Design the outer cover of a robotic mower: 30,000 a year, in sun, rain and hose water, unpainted. Coordinates are in mm from the floor under the front axle's middle, y rearward.

- Chassis seats, screwed from below: (±152, -72, 174), (±152, 215, 188), (±74, 424, 208).
- It carries the skirt at (±193, 160), (±192, 245), (±189, 320), all at z 136. The skirt's top is at z 103.7.
- Bumper top: z 110.5; its raised middle, 156 wide, reaches z 120.
- Front wheels: radius 111 about z 111, x 197 to 243, rising 4.
- Hood, console and stop key pass through the top within x ±90, y -80 to 345; the antenna dome is Ø150 at y 121. Higher up, the hood leans forward to y -91; it is fitted after the shell.
- Charging pads at (±57, -187), rain sensor at (0, 421), lamps in the front corners, blind vent inserts beside the hood.
- A hand must reach the handle behind the tail: x ±66, z 176 to 201.

Sun and no paint point to ASA, coloured through. At this volume a piece so large and curved is injection moulded, with a 3 mm wall.

The rim follows the neighbours. It ends at z 112 over the bumper, 1.5 mm clear, and at z 104 over the skirt. The wheel arches stay at least 8 mm off the tyres, which leaves room for the 4 mm rise. A notch in the nose takes the bumper's raised middle.

One large opening in the top clears hood, console and key. Its front edge is at y -82, so the hood's top overhangs it by 9 mm: the hood must come off before the shell is lifted. It widens to a Ø152 circle round the dome, 1 mm clear all round. Windows for lamps, vents, charging pads and rain sensor are cut through the skin.

All screw bosses hang from the inside and open downward, so no screw shows and no hole faces the rain. The large ones are Ø8.4 with 3.1 mm pilots for 3.9 mm thread-forming screws.

The tail has a grip opening about 150 mm wide and 66 mm high. Above the rim there, a field is sunk 0.5 mm deep.

The part in build123d (millimetres):

```python
"""Shell."""

import functools
import math
from build123d import *

SIDES = (1, -1)
X = (1, 0, 0)


def lean(degrees, height):
    return math.tan(math.radians(degrees)) * abs(height)


def pairs(*points):
    """Each point and its mirror image on the right side."""
    return [(s * p[0], *p[1:]) for p in points for s in SIDES]


def both_sides(half):
    """A closed outline from its left half, given from front to rear."""
    return [*half, *[(-p[0], *p[1:]) for p in half[::-1] if p[0]]]


def rect(x0, x1, y0, y1, r=0):
    return [(x0, y0, r), (x1, y0, r), (x1, y1, r), (x0, y1, r)]


SHELL_WALL = 3
PILOT = 3.1
BOSS = 8.4
SMALL_PILOT = 2.3
SMALL_BOSS = 6.4
BOARD = 1.6
NOSE_RIM, SIDE_RIM = 112, 104
ARCH = [(-136, 106), (-124, 149), (-102, 183), (-60, 217), (-10, 233), (40, 226), (84, 196), (113, 166)]  # y, z
STEP_FRONT = [(120, 150), (123, 100)]  # y, z
NOSE_NOTCH = both_sides([(84, 106), (63, 122, 8)])  # x, z
GRIP_OPENING = both_sides([(70, 143, 16), (76, 194, 14), (58, 209, 14)])  # x, z
LABEL_FIELD, LABEL_DEEP = rect(-62, 62, 114, 135, 2), 0.5  # x, z: the sunken field for the warning signs
DOME_Y = 121
DOME_R = 75
DOME_OPENING = 2 * DOME_R + 2
TOP_OPENING = both_sides([(60, -82, 5), (69.6, -78, 3), (86.5, 32, 8), (50, 74), (46, 166), (91, 212, 8), (86.5, 290), (84, 327.5, 17), (36.5, 346.5, 90)])
VENT = [(94, -113, 2), (133.5, -87, 16), (134.5, -20), (134.5, 76, 8), (125, 90, 1.5), (120, 40), (114.5, -15), (107, -60)]
LAMP = [(79.5, -216.8, 1.9), (117, -204.8, 300), (160, -184, 230), (194, -163.5, 24), (210.6, -139.5, 6), (207.2, -128, 0.7), (199.5, -143.8, 28), (171, -168, 130), (124, -196.3, 220), (78.3, -212.3, 1.9)]
LAMP_BOARD = Location((129.5, -175, 120), 27)
LAMP_SCREWS = [(-38, 4.5), (38, 4.5)]
CONTACT_X = 57
CONTACT_Y = -187
CONTACT_SEAT = 139
CONTACT_SCREW_X = 13
CONTACT_PAD = rect(-5.5, 5.5, -19, 19, 5)
RAIN_Y = 421
RAIN_PAD = rect(-14, 14, -9.5, 9.5, 9)
RAIN_SEAT = 222.5
RAIN_SCREW_X = 20
SHELL_MOUNTS = pairs((152, -72, 174), (152, 215, 188), (74, 424, 208))  # x, y and the seat's height
SKIRT_MOUNTS = pairs((193, 160, 136), (192, 245, 136), (189, 320, 136))
SHELL_ROWS = [
    [(0, -69, 191), (0, -148, 169, 1), (0, -164, 165), (0, -181, 158.5, 1), (0, -194, 152.5, 1), (0, -206, 147.5, 1), (0, -219, 140.5, 0.2), (0, -234, 105), (0, -236, 85.5)],
    [(15, -69, 191), (29, -147, 169, 1), (34, -163, 165), (38, -180, 158, 1), (40, -193, 152.5, 1), (41, -204, 147.5, 1), (42, -216, 140.5, 0.2), (44, -231, 105), (44, -233, 85.5)],
    [(26, -67, 191), (46, -143, 170, 1), (56, -157, 167), (66, -171, 160, 0.5), (72, -182, 154.5, 0.5), (79, -195, 147.5, 1), (83, -208, 140.5, 0.2), (88, -223, 105), (89, -225, 85.5)],
    [(31, -63, 192), (52, -126, 174, 0.5), (63, -136, 176), (76, -145, 172), (84, -148, 165), (104, -156, 161, 1), (129, -189, 143.5, 0.2), (138, -205, 105), (139, -207, 85.5)],
    [(33, -59, 193), (55, -103, 181, 0.3), (67, -110, 187), (82, -113, 186), (96, -112, 180), (122, -112, 176, 1), (170, -164, 148.5, 0.2), (184, -180, 105), (185, -182, 85.5)],
    [(33, -54, 194.5), (57, -84, 187, 0.3), (70, -86, 196.5), (86, -88, 195.5), (101, -89, 189), (133, -85, 186, 0.5), (193, -148, 155.5, 0.2), (213, -158, 105), (215, -158, 85.5)],
    [(34, -44, 199.5), (59, -71, 193.5, 0.3), (72, -72, 201.5), (88, -74, 200.5), (105, -75, 193), (135, -72, 190, 0.5), (196, -141, 169), (229, -140, 109), (232, -126, 85.5)],
    [(34, -34, 205.5), (61, -57, 203.5, 0.6), (74, -57, 206.5), (91, -58, 205.5), (108, -58, 196.5), (135, -57, 193.5, 0.5), (198, -128, 186), (228, -131, 143.5), (233, -103, 85.5)],
    [(34, -25, 213.5), (62, -41, 211.5, 1), (77, -41, 211.5, 1), (93, -41, 210.5), (111, -41, 200.5), (135, -40, 198.5, 0.5), (198, -106, 207.5), (224, -105, 188), (232, -75, 85.5)],
    [(34, -12, 220.5), (62, -20, 218.5, 1), (79, -20, 217.5, 1), (96, -20, 215.5), (114, -20, 204.5), (135, -20, 203.5, 0.5), (197, -65, 234), (223, -64, 225.5), (231, -41, 85.5)],
    [(34, 8, 227), (62, 8, 225.5, 1), (81, 8, 223.5, 1), (99, 8, 221.5), (117, 8, 208.5), (135, 8, 208.5, 0.5), (196, -15, 247), (223, -12, 242), (230, -5, 85.5)],
    [(34, 43, 234), (61, 43, 232, 1), (82, 43, 229, 1), (102, 43, 226), (120, 43, 212.5), (135, 43, 214.5, 0.5), (191, 34, 243), (220, 39, 235), (229, 34, 85.5)],
    [(34, 84, 238), (60, 84, 236, 1), (83, 84, 234, 1), (104, 84, 230), (124, 84, 216.5), (136, 84, 219.5, 0.7), (169, 81, 232), (205, 87, 211.5), (209, 85, 186), (212, 83, 158.5), (219, 81, 121), (223, 80, 85.5)],
    [(34, 120, 240), (59, 120, 239, 1), (83, 120, 236, 1), (105, 120, 233), (126, 120, 220.5), (135, 118, 220.5, 1), (148, 115, 220.5, 0.3), (185, 122, 193), (188, 121, 166), (205, 118, 150.5), (217, 116, 121), (221, 116, 85.5)],
    [(34, 153, 241), (59, 153, 240, 1), (83, 153, 237, 1), (106, 153, 234, 0.2), (128, 153, 222.5), (139, 153, 214.5, 1), (155, 152, 202.5, 1), (174, 152, 187), (176, 152, 167), (206, 152, 152.5), (218, 152, 122), (221, 152, 85.5)],
    [(34, 192, 242), (59, 192, 240, 1), (83, 192, 238, 1), (106, 192, 235, 0.5), (129, 192, 224.5), (141, 192, 214.5, 1), (156, 192, 201.5, 1), (172, 192, 187), (174, 192, 168), (206, 192, 153.5), (218, 192, 123), (220, 192, 85.5)],
    [(34, 251, 242), (59, 251, 240, 1), (82, 251, 238, 1), (105, 251, 234, 1), (129, 251, 225.5, 0.2), (141, 251, 215.5, 1), (156, 251, 201.5, 1), (171, 251, 188), (173, 251, 168), (205, 251, 153.5), (217, 251, 124), (219, 251, 85.5)],
    [(33, 296, 241), (57, 303, 239, 1), (80, 307, 237, 1), (103, 307, 233, 1), (127, 307, 225.5, 0.6), (140, 307, 215.5, 1), (155, 307, 202.5, 1), (170, 307, 188), (172, 311, 167), (203, 307, 154.5), (215, 307, 125), (218, 309, 85.5)],
    [(31, 315, 241), (53, 337, 238, 1), (76, 345, 236, 1), (100, 349, 232, 1), (124, 353, 224.5, 1), (137, 352, 214.5, 1), (152, 350, 202.5, 1), (168, 348, 187), (170, 353, 165), (190, 341, 156.5), (209, 346, 127), (213, 351, 85.5)],
    [(26, 324, 240), (46, 357, 238, 1), (69, 372, 235, 1), (95, 384, 231, 1), (119, 394, 222.5, 0.3), (132, 391, 212.5, 1), (145, 388, 201.5, 1), (160, 384, 189), (163, 384, 152.5), (178, 382, 142.5, 1), (191, 382, 127), (195, 387, 85.5)],
    [(21, 329, 240), (38, 368, 238, 1), (59, 390, 235, 1), (84, 409, 231.5, 1), (110, 426, 223), (120, 424, 216, 1), (130, 422, 208, 1), (141, 419, 200), (145, 423, 137.5), (154, 422, 132.5, 1), (161, 421, 126), (164, 426, 85.5)],
    [(15, 332, 240), (30, 374, 238, 1), (47, 400, 235, 1), (67, 425, 232.5, 1), (93, 448, 225), (98, 449, 221, 1), (104, 450, 216, 1), (110, 451, 211), (114, 455, 134.5), (116, 456, 129.5, 1), (117, 457, 125, 0.5), (118, 460, 85.5)],
    [(10, 334, 240), (20, 378, 238, 1), (33, 406, 236, 1), (45, 432, 233.5, 1), (65, 458, 226.5), (67, 462, 224, 1), (69, 466, 221, 1), (72, 470, 217), (76, 478, 85.5)],
    [(5, 335, 240), (10, 380, 238, 1), (17, 409, 236, 1), (23, 436, 234.5, 1), (33, 465, 227.5), (33, 469, 225, 1), (34, 474, 222, 1), (35, 478, 218), (37, 486, 85.5)],
    [(0, 335, 240), (0, 380, 238, 1), (0, 410, 236, 1), (0, 437, 234.5, 1), (0, 467, 228.5), (0, 471, 226, 1), (0, 476, 222, 1), (0, 480, 218), (0, 488, 85.5)],
]


def outline(corners, z=0.0, grow=0.0):
    """A closed wire at height z through corners (x, y, radius), moved outward by grow."""
    points = [Vector(c[0], c[1], z) for c in corners]
    hand = math.copysign(1, sum(a.cross(b).Z for a, b in zip(points, points[1:] + points[:1])))
    bends = []
    for k, (corner, p) in enumerate(zip(corners, points)):
        a, b = (p - points[k - 1]).normalized(), (points[(k + 1) % len(points)] - p).normalized()
        tip = p + (a + b).cross(Vector(0, 0, hand)) * (grow / (1 + a.dot(b)))
        if len(corner) < 3 or not corner[2]:
            bends.append([tip])
            continue
        r, half = max(corner[2] + grow * math.copysign(1, a.cross(b).Z * hand), 0.4), math.acos(a.dot(b)) / 2
        bends.append([tip - a * r * math.tan(half), tip + (b - a).normalized() * r * (1 / math.cos(half) - 1), tip + b * r * math.tan(half)])
    edges = []
    for bend, following in zip(bends, bends[1:] + bends[:1]):
        edges += [Edge.make_three_point_arc(*bend)] if len(bend) > 1 else []
        edges.append(Edge.make_line(bend[-1], following[0]))
    return Wire(edges)


def block(corners, z0, z1, grow=0.0, draft=1.0):
    """An outline at z0, drawn to z1 and narrowing by the draft."""
    if not draft:
        return Solid.extrude(Face(outline(corners, z0, grow)), (0, 0, z1 - z0))
    return Solid.make_loft([outline(corners, z0, grow), outline(corners, z1, grow - lean(draft, z1 - z0))], ruled=True)


def post(d, z0, z1, at=(0, 0), draft=1.0):
    """A round of diameter d at z0, drawn to z1 and narrowing by the draft."""
    base = Plane((at[0], at[1], z0), x_dir=X, z_dir=(0, 0, math.copysign(1, z1 - z0)))
    return Solid.make_cone(d / 2, d / 2 - lean(draft, z1 - z0), abs(z1 - z0), base) if draft else Solid.make_cylinder(d / 2, abs(z1 - z0), base)


def across(profile, x0, x1, grow=0.0, draft=0.0):
    """A side profile (y, z, radius) drawn along x."""
    return Plane.YZ * block(profile, x0, x1, grow, draft)


def lengthwise(profile, y0, y1, grow=0.0, draft=0.0):
    """A cross section (x, z, radius) drawn along y."""
    return Plane.XZ * block(profile, -y0, -y1, grow, draft)


def below(solid, plane):
    return solid.split(plane, Keep.BOTTOM)


def screw_boss(at, mouth, root, small=False):
    """A boss from its mouth to the wall at root, and its pilot hole, which stops 0.6 short of root."""
    d, pilot = (SMALL_BOSS, SMALL_PILOT) if small else (BOSS, PILOT)
    return post(d, mouth, root, at, -0.7), post(pilot, mouth, root - math.copysign(0.6, root - mouth), at, 0.55 * (abs(root - mouth) > 13))


def with_bosses(features):
    """Adds each boss or tower to the part being built, and cuts its hole."""
    add([solid for solid, _ in features])
    add([hole for _, hole in features], mode=Mode.SUBTRACT)


def row_points(row):
    """Twelve points with their roundness; where a row has no side step, its three points lie on the wall."""
    points = [(Vector(*p[:3]), p[3] if len(p) > 3 else 0) for p in row]
    if len(points) < 12:
        top, foot = points[-2][0], points[-1][0]
        points[-1:-1] = [(top + (foot - top) * share, 0) for share in (0.55, 0.66, 0.76)]
    return points


def opposite(point):
    return Vector(-point.X, point.Y, point.Z)


def character_line(line, steps=3):
    """Points at even steps on a smooth curve through a line's points, square to the middle plane at both ends."""
    points = [p for p, _ in line]
    run, ways, out = [opposite(points[1]), *points, opposite(points[-2])], [], []
    for a, b, c in zip(run, run[1:], run[2:]):
        h, k = (b - a).length, (c - b).length
        ways.append(((b - a) * (k / h) + (c - b) * (h / k)).normalized() * (2 * h * k / (h + k)))
    for i in range(len(points) - 1):
        for t in [k / steps for k in range(steps + (i == len(points) - 2))]:
            point = points[i] * ((1 + 2 * t) * (1 - t) ** 2) + ways[i] * (t * (1 - t) ** 2) + points[i + 1] * (t * t * (3 - 2 * t)) + ways[i + 1] * (t * t * (t - 1))
            out.append((point, line[i][1] * (1 - t) + line[i + 1][1] * t))
    return out


@functools.cache
def shell_rows(depth):
    """The shell's rows, sunk by depth under its outer face."""
    rows = list(zip(*map(character_line, zip(*map(row_points, SHELL_ROWS)))))
    run, out = [[(opposite(p), s) for p, s in rows[1]], *rows, [(opposite(p), s) for p, s in rows[-2]]], []
    for before, row, after in zip(run, run[1:], run[2:]):
        out.append([])
        for j, (point, roundness) in enumerate(row):
            normals = [(row[k + 1][0] - row[k][0]).cross(after[j][0] - before[j][0]).normalized() for k in (j - 1, j) if 0 <= k < len(row) - 1]
            out[-1].append((point - (normals[0] + normals[-1]) * (depth / (1 + max(normals[0].dot(normals[-1]), 0))), roundness))
    return out


def row_curves(row):
    """One curve from each character line to the next."""
    chords, curves = [b[0] - a[0] for a, b in zip(row, row[1:])], []
    for k, chord in enumerate(chords):
        handles = []
        for roundness, other in ((row[k][1], chords[max(k - 1, 0)]), (row[k + 1][1], chords[min(k + 1, len(chords) - 1)])):
            shared = (chord * (other.length / chord.length) + other * (chord.length / other.length)).normalized()
            handles.append((chord.normalized() * (1 - roundness) + shared * roundness).normalized() * (chord.length / 3))
        curves.append(Edge.make_bezier(row[k][0], row[k][0] + handles[0], row[k + 1][0] - handles[1], row[k + 1][0]))
    return curves


@functools.cache
def layer(outer, inner, first=0, last=11):
    """The left half of the shell's form between two depths, from one character line to another."""
    sections = []
    for a, b in zip(shell_rows(outer), shell_rows(inner)):
        sections.append(Wire([*row_curves(a)[first:last], Edge.make_line(a[last][0], b[last][0]), *row_curves(b)[first:last][::-1], Edge.make_line(b[first][0], a[first][0])]))
    return Solid.make_loft(sections)


@functools.cache
def skin_plane(x, y):
    """The plane that touches the shell's outer face over (x, y), on the left side."""
    hits = [hit for face in layer(0, SHELL_WALL).faces() for hit in face.find_intersection_points(Axis((x, y, 300), (0, 0, -1)))]
    point, normal = max(hits, key=lambda hit: hit[0].Z)
    return Plane(point, z_dir=normal)


def shell_boss(x, y, mouth, small=False):
    """A boss that hangs from the shell, and its pilot hole."""
    skin = skin_plane(x, y)
    boss, hole = screw_boss((x, y), mouth, skin.origin.Z + 12, small)
    return below(boss, skin.offset(-SHELL_WALL / 2)), below(hole, skin.offset(-SHELL_WALL - 0.5))


def lamp_screws():
    return [tuple((LAMP_BOARD * Pos(*p)).position)[:2] for p in LAMP_SCREWS]


def shell_rim(rise=0.0):
    """What lies under the shell's rim, on the left side."""
    top = [Vector(184, y, z + rise) for y, z in ARCH]
    corners = [top[-1], *[Vector(184, y + rise, z) for y, z in STEP_FRONT], Vector(184, STEP_FRONT[-1][0], 20), Vector(184, ARCH[0][0] - 5, 20), top[0]]
    arch = Solid.extrude(Face(Wire([Edge.make_spline(top), *[Edge.make_line(a, b) for a, b in zip(corners, corners[1:])]])), (150, 0, 0))
    floor = across([(-330, 10), (-330, NOSE_RIM), (0, NOSE_RIM), (20, SIDE_RIM), (600, SIDE_RIM), (600, 10)], -10, 340)
    return [floor, arch, lengthwise(NOSE_NOTCH, -330, -205, rise)]


def lamp_window(grow=0.0):
    return block(LAMP, 105, 190, grow + 0.35, 0.6)


def vent_window(grow=0.0):
    return block(VENT, 155, 240, grow + 0.5, 0.6)


def label_field():
    return layer(-1.5, LABEL_DEEP, 7, 11) & lengthwise(LABEL_FIELD, 460, 510, draft=-2)


@functools.cache
def shell_half():
    with BuildPart() as half:
        add(layer(0, SHELL_WALL))
        for cutter in shell_rim():
            add(cutter, mode=Mode.SUBTRACT)
        add(block(TOP_OPENING, 170, 260, draft=0).fuse(post(DOME_OPENING, 170, 260, (0, DOME_Y), 0)), mode=Mode.SUBTRACT)
        add([lamp_window(), vent_window(), lengthwise(GRIP_OPENING, 460, 510, draft=-2)], mode=Mode.SUBTRACT)
        add([Pos(CONTACT_X, CONTACT_Y) * block(CONTACT_PAD, 130, 180, 0.25, 0), Pos(0, RAIN_Y) * block(RAIN_PAD, 220, 250, 0.25, 0)], mode=Mode.SUBTRACT)
        add(label_field(), mode=Mode.SUBTRACT)
        large = [p for p in SHELL_MOUNTS + SKIRT_MOUNTS if p[0] > 0] + [(*p, LAMP_BOARD.position.Z + BOARD) for p in lamp_screws()]
        small = [*[(CONTACT_X + s * CONTACT_SCREW_X, CONTACT_Y, CONTACT_SEAT) for s in SIDES], (RAIN_SCREW_X, RAIN_Y, RAIN_SEAT)]
        with_bosses([shell_boss(*p) for p in large] + [shell_boss(*p, small=True) for p in small])
    return half.part


with BuildPart() as shell:
    add(shell_half())
    mirror(about=Plane.YZ)

result = shell.part
```
